A floor beam across the rear of an electronics cabinet. It carries two levelling feet and one end of the power supply.
- Datum: the cabinet's front left corner at the floor; x right, y back, mm.
- It stands on the base, a steel sheet with its top face at z = 17. Base flanges bound it at x = 92, x = 379 and y = 816. They rise to z = 35, and their bends have an inside radius of 2 mm.
- The supply rests at z = 35, held by M4 screws at (145, 783) and (245, 783). It weighs 16 kg, half of it here: 78 N.
- M10 feet at (117, 783) and (352, 783) are set from above. They need a thread 8 mm long and a lock nut on top.
- An M10 floor anchor passes at (305, 783).
- On an uneven floor two feet may carry everything: (99 x 9.81 + 250) / 2 = 611 N each.
- Dry clean-room air. 150 a year.

Each foot can push up with 611 N at one point. An inverted channel welded to the floor sheet closes into a box beam 20 mm high, which spreads the load across the cabinet.

The box closes only if the rear leg is welded to the floor too. That leg stands 3 mm from the base's rear flange, which is 18 mm high, and past an uncut flange no welding torch reaches the leg's lower edge except at its ends. So the base's designer is asked for four notches in the rear flange, 40 mm long, centred at x = 125, 198, 271 and 344 and cut through the bend to y = 814. The leg is welded through them from behind, before the rear wall goes on. Without them the box would stay open.

It is 2 mm DC01, laser-cut, bent and powder coated with the body. The section is 60 x 18 mm, so its top comes to z = 35 and the supply sits straight on it. The length of 282 mm fits between the bends of the base's side flanges. The left bend reaches x = 94 at the floor, and the channel starts there: 1 mm more, and the front leg would ride 0.3 mm up on the bend.

The feet's threads are in weld nuts under the web. The 16 mm inside height takes the 8 mm nuts, and the floor's push presses them against the web instead of pulling on their welds. Their holes are 12.5 mm.

The anchor hole is 11 mm. Two 5.4 mm holes take clinch nuts for the supply, because nobody can hold a loose nut inside a closed box.

CAD program (OpenSCAD, mm):

```openscad
// Rear channel.

$fn = 96;

T = 2;  // thickness
R = 2;  // inner bend radius
CLEAR_M10 = 11;
CLINCH_HOLE = 5.4;
WIDTH = 381;
FLOOR_GAP = 15;
STEP_X = 88;
RIM = 20;
CHANNEL_W = 60;
CHANNEL_H = RIM - T;
CHANNEL_IN = 5;
REAR_CHANNEL_Y = 783;
FOOT_IN = 29;
WELD_NUT_HOLE = 12.5;
DECK_Z = FLOOR_GAP + T + CHANNEL_H;
SUPPLY_X = 195;

// Hole positions along the channel
FEET = [STEP_X + FOOT_IN, WIDTH - FOOT_IN];
ANCHORS = [305];
SUPPLY_SCREWS = [SUPPLY_X - 50, SUPPLY_X + 50];

eps = 0.01;

y = REAR_CHANNEL_Y;
left = STEP_X + 2 * T + R;  // past the left wall, the base's flange and its bend
right = WIDTH - CHANNEL_IN;

// A rectangle hanging from y = 0, with its two top corners rounded.
module round_top(w, h, r) {
    hull() {
        for (s = [-1, 1])
            translate([s * (w / 2 - r), -r])
                circle(r);
        translate([-w / 2, -h])
            square([w, h - r]);
    }
}

// The section of the bent sheet.
module section() {
    difference() {
        round_top(CHANNEL_W, CHANNEL_H, R + T);
        translate([0, -T])
            round_top(CHANNEL_W - 2 * T, CHANNEL_H - T + eps, R);
    }
}

module holes(places, d) {
    for (x = places)
        translate([x, y, DECK_Z - T - eps])
            cylinder(h = T + 2 * eps, d = d);
}

difference() {
    translate([left, y, DECK_Z])
        rotate([90, 0, 90])
            linear_extrude(height = right - left)
                section();
    holes(FEET, WELD_NUT_HOLE);
    holes(ANCHORS, CLEAR_M10);
    holes(SUPPLY_SCREWS, CLINCH_HOLE);
}
```
